On the left of a spraying drone, a nozzle boom must hinge on the end of a fixed cross tube, and this part joins the two. The datum is the middle of the hinge. The cross tube is level, 16 mm across, with its axis 23 mm below and 0.8 mm ahead of the datum. It ends 3 mm inboard and has a 3.4 mm fore-and-aft hole 23 mm inboard.

The boom's root is 22 mm square, or 22.8 mm over its two friction washers, and turns on an M6 bolt that runs fore and aft. Open, the boom rises 14° and sweeps back 2°. It folds up by 90° by hand and must stay at either end. Its weight gives up to 1 N m at the hinge, three times that in a hard landing. Pesticide mist settles on it. One per craft, 100 a year.

The boom should rest on solid stops, so that its position does not depend on friction. A floor 8 mm thick runs under the root to 44 mm from the hinge, so a landing's 3 N m becomes about 70 N at its end. On the inboard side an 11 mm wall stops the folded boom. There it leans 14° past upright, so its own weight keeps it against the wall.

The channel is 22.9 mm wide, 0.1 mm more than root and washers. Tightening the M6 bolt draws the 7 mm cheeks in and sets the friction. A flared mouth guides the washers during assembly.

The channel's floor falls 14° towards the hinge, where the wall and the cheeks close it. Without a drain, pesticide and rinse water would stand there about 8 mm deep, up to the M6 bolt's holes, and could run onto the hands that fold the boom. So a 5 mm hole runs straight down through the floor, midway between the cheeks. It is centred 2.5 mm outboard of the hinge, so that its edge meets the channel's lowest line, and this leaves 3 mm to the end of the cross tube's socket.

Below, a 16.2 mm socket takes 39 mm of the cross tube, and an M3 bolt through the tube's hole stops it turning.

The channel is tilted and swept against the socket. Sintered PA12 makes that in one piece, and 100 a year would not pay for a mould.

CAD program (CadQuery, mm):

```python
"""Boom bracket left."""

from math import cos, radians, sin, tan
import cadquery as cq

CLEAR = {2.5: 2.9, 3: 3.4, 4: 4.5, 5: 5.5}
FRICTION_WASHER = (6.4, 12, 1)  # phenolic fabric laminate, friction 0.35
FIT = 0.1  # play of the root and its washers in the channel
PRINT_FIT = 0.2  # play of the cross tube in its socket
NUT_SEAT_D = 8
CROSS_X = 45
CROSS_Z = 93
CROSS_D = 16
CROSS_END = 282
CROSS_BOLTS = (152, 262)
BOOM_Y = 285
BOOM_Z = 116
BOOM_RISE = 14
BOOM_SWEEP = 2
ROOT_W = 22
ROOT_TO = 62
ROOT_SEAT = 0.6
BOOM_PIVOT_HOLE = 6.2
BRACKET_W, BRACKET_FROM, BRACKET_TO, BRACKET_FLOOR, BRACKET_SEAT, BRACKET_LEAD = 37, 243, 44, 8, 15, 1
BRACKET_BACK = (11, 26)  # thickness and height of the wall that stops the folded boom
BRACKET_DRAIN = 5  # hole that empties the channel
BOOM_X = CROSS_X + (BOOM_Y - CROSS_BOLTS[1]) * tan(radians(BOOM_SWEEP))


def turn(point, angle):
    a = radians(angle)
    return (point[0] * cos(a) - point[1] * sin(a), point[0] * sin(a) + point[1] * cos(a))


BRACKET_GAP = ROOT_W + 2 * (FRICTION_WASHER[2] - ROOT_SEAT) + FIT  # the bolt draws the cheeks in


def make_boom_bracket_right():
    half, inner = ROOT_W / 2, BRACKET_FROM - BOOM_Y
    socket_x, socket_z = CROSS_X - BOOM_X, CROSS_Z - BOOM_Z
    under = socket_z - CROSS_D / 2 - 4
    channel = [turn(p, BOOM_RISE) for p in ((BRACKET_TO, -half - BRACKET_FLOOR), (BRACKET_TO, -4), (BRACKET_TO - 10, half + 1), (-half, half + 1),
                                            (-half, BRACKET_BACK[1]), (-half - BRACKET_BACK[0], BRACKET_BACK[1]))]
    outline = [(inner, under), (CROSS_END - BOOM_Y + 5, under), *channel, (inner, 0)]
    side = cq.Sketch().polygon([*outline, outline[0]]).vertices().fillet(2.5)
    bracket = cq.Workplane("YZ").placeSketch(side).extrude(BRACKET_W / 2, both=True)

    # the open boom rests on this floor
    floor = cq.Workplane("XY", origin=(0, 0, -half)).box(BRACKET_GAP, 2 * BRACKET_TO, half + ROOT_TO, centered=(True, False, False))
    # and the folded one on this wall
    wall = cq.Workplane("XY", origin=(0, -half, 0)).box(BRACKET_GAP, half, ROOT_TO, centered=(True, False, False))
    root = cq.Workplane("YZ").circle((ROOT_W + 1) / 2).extrude(BRACKET_GAP / 2, both=True)
    pivot = cq.Workplane("YZ").circle(BOOM_PIVOT_HOLE / 2).extrude(BRACKET_W, both=True)
    # lead-in for the root's washers
    flare = [(BRACKET_GAP / 2, half + 1 - BRACKET_LEAD), (BRACKET_GAP / 2 + BRACKET_LEAD, half + 1), (BRACKET_GAP / 2 + BRACKET_LEAD, ROOT_TO)]
    lead = (
        cq.Workplane("XZ", origin=(0, -half, 0))
        .polyline([*flare, *[(-x, z) for x, z in reversed(flare)]])
        .close()
        .extrude(-half - BRACKET_TO)
    )
    for tool in (floor, wall, root, pivot, lead):
        bracket = bracket.cut(tool.rotate((0, 0, 0), (1, 0, 0), BOOM_RISE))
    bracket = bracket.rotate((0, 0, 0), (0, 0, 1), -BOOM_SWEEP)

    tube = (
        cq.Workplane("XZ", origin=(socket_x, CROSS_END - BOOM_Y, socket_z))
        .circle((CROSS_D + PRINT_FIT) / 2)
        .extrude(ROOT_TO)
    )
    # its edge meets the channel's lowest line, under the pivot
    drain = cq.Workplane("XY", origin=(0, BRACKET_DRAIN / 2, 0)).circle(BRACKET_DRAIN / 2).extrude(-ROOT_TO)
    bolt = cq.Workplane("YZ", origin=(socket_x, CROSS_BOLTS[1] - BOOM_Y, socket_z))
    bracket = bracket.cut(tube).cut(drain).cut(bolt.circle(CLEAR[3] / 2).extrude(BRACKET_W, both=True))
    for way in (1, -1):
        seat = bolt.workplane(offset=way * BRACKET_SEAT).circle((NUT_SEAT_D + 1) / 2).extrude(way * BRACKET_W / 4)
        bracket = bracket.cut(seat)
    return bracket


result = make_boom_bracket_right().mirror("XZ")
```
